This part ties a robot's two shoulder frames together at the front of the chest. Positions are down from the middle of its top edge, and to both sides.
- A neck plate lies on the top edge, with M6 screws at ±22 mm.
- The frames' upper ends take M6 screws 18.1 down at ±45.2 and 30.4 down at ±61. Their lower ends take one each, 391.9 down at ±15.2.
- A tie bar takes M6 screws 364 down at ±15.
- All these ends lie in one plane behind the part.
- A chest shell rests on the front face. Its M4 screws come from behind, 103 down at ±32 and 188 down in the middle.
- Two cable sockets sit on the rear face, with M4 screws 270 down at ±11 and ±39.
- With loaded arms stretched out, the frames pull apart at the top with about 600 N.
- Yearly need: 5.

All the joints lie in one plane, so a flat plate does the job: 12 mm 6061, milled to outline and painted. At the top the pull crosses a band 48 mm high: 600 N / (48 × 12 mm²) is about 1 MPa. Strength is no issue, and the thickness serves the screws.

It gives an M6 head a 6 mm counterbore, flush under the chest shell, with 6 mm of metal beneath. It also leaves room for M6 threads in the top edge, tapped 18 mm deep.

The outline follows the joints: 144 mm wide at the neck, 100 mm through the chest, and tapering to the closely spaced screws at the foot. A window 44 by 120 mm opens the upper middle, and stays clear of the shell's screws beside it. A shallow score runs down the front.

The part in CadQuery (millimetres):

```python
"""Sternum. y is the height above the floor, with the top edge at 1598; +z is its front."""

import cadquery as cq


def grid(xs, ys):
    return [(x, y) for x in xs for y in ys]


def both(*values):
    return [side * v for v in values for side in (-1, 1)]


def whole(half):
    """An outline from its half at +x."""
    return [*half, *((-p[0], *p[1:]) for p in half[::-1] if p[0])]


CLEAR = {3: 3.4, 4: 4.5, 5: 5.5, 6: 6.6, 8: 9, 10: 11}
COUNTERBORE = {3: 6.5, 4: 8, 5: 10, 6: 11, 8: 15}
PLATE = 12
DRIVE_PLATE = 20
NECK_Z = 1598
NECK_PLATE_BOLTS = both(22)
TIE_Z = 1234
TIE_BOLTS = both(15)
STERNUM_SEAM = 0.6
CHEST_BOLTS = [(-32, 1495), (32, 1495), (0, 1410)]
ARM_SOCKET_AT = (25, 1335)
ARM_SOCKET_BOLTS = grid((-7,), both(14))
SHOULDER = (232, -23, 1335)
LEAN = 38
SLANT_DRIVE_Z = -225
TONGUE_FRONT_BOLTS = (-91.5,)
BRIDGE_Z = 78
BRIDGE_END_BOLTS = (-298, -278)
SLANT = cq.Location(SHOULDER, (0, LEAN, 0))


def slant_xz(across, along):
    x, _, z = (SLANT * cq.Location((across, 0, along))).toTuple()[0]
    return x, z


STERNUM_BOLTS = whole([*(slant_xz(u, SLANT_DRIVE_Z - DRIVE_PLATE / 2) for u in TONGUE_FRONT_BOLTS), *(slant_xz(u, BRIDGE_Z) for u in BRIDGE_END_BOLTS)]) + grid(TIE_BOLTS, (TIE_Z,))


def flat(points, thickness):
    """A plate from its outline; a third number rounds that corner."""
    body = cq.Workplane("XY").polyline([p[:2] for p in points]).close().extrude(thickness / 2, both=True)
    for x, y, r in (p for p in points if len(p) > 2):
        body = body.edges("|Z").edges(cq.selectors.NearestToPointSelector((x, y, 0))).fillet(r)
    return body


plate = flat(whole([(0, 1194, 8), (12, 1184, 3), (23, 1190), (33, 1208, 10), (50, 1315), (50, 1520, 20), (72, 1550, 10), (72, NECK_Z)]), PLATE)

window = cq.Workplane("XY").box(44, 120, 3 * PLATE).edges("|Z").fillet(12).translate((0, 1490, 0))
plate = plate.cut(window)

plate = (
    plate.faces(">Z").workplane(origin=(0, 0, 0))
    .pushPoints(STERNUM_BOLTS)
    .cboreHole(CLEAR[6], COUNTERBORE[6], PLATE / 2)
    .faces(">Z").workplane(origin=(0, 0, 0))
    .pushPoints(CHEST_BOLTS)
    .hole(CLEAR[4])
    .faces(">Z").workplane(origin=(0, 0, 0))
    .pushPoints(whole([(ARM_SOCKET_AT[0] + x, ARM_SOCKET_AT[1] + z) for z, x in ARM_SOCKET_BOLTS]))
    .hole(4)
    .faces(">Y").workplane(origin=(0, NECK_Z, 0))
    .pushPoints(grid(NECK_PLATE_BOLTS, (0,)))
    .hole(6, 18)
)

seam = (
    cq.Workplane("XZ")
    .polyline([(0, PLATE / 2 - STERNUM_SEAM), *whole([(STERNUM_SEAM, PLATE / 2)])])
    .close()
    .extrude(2000, both=True)
)
plate = plate.cut(seam)

result = plate
```
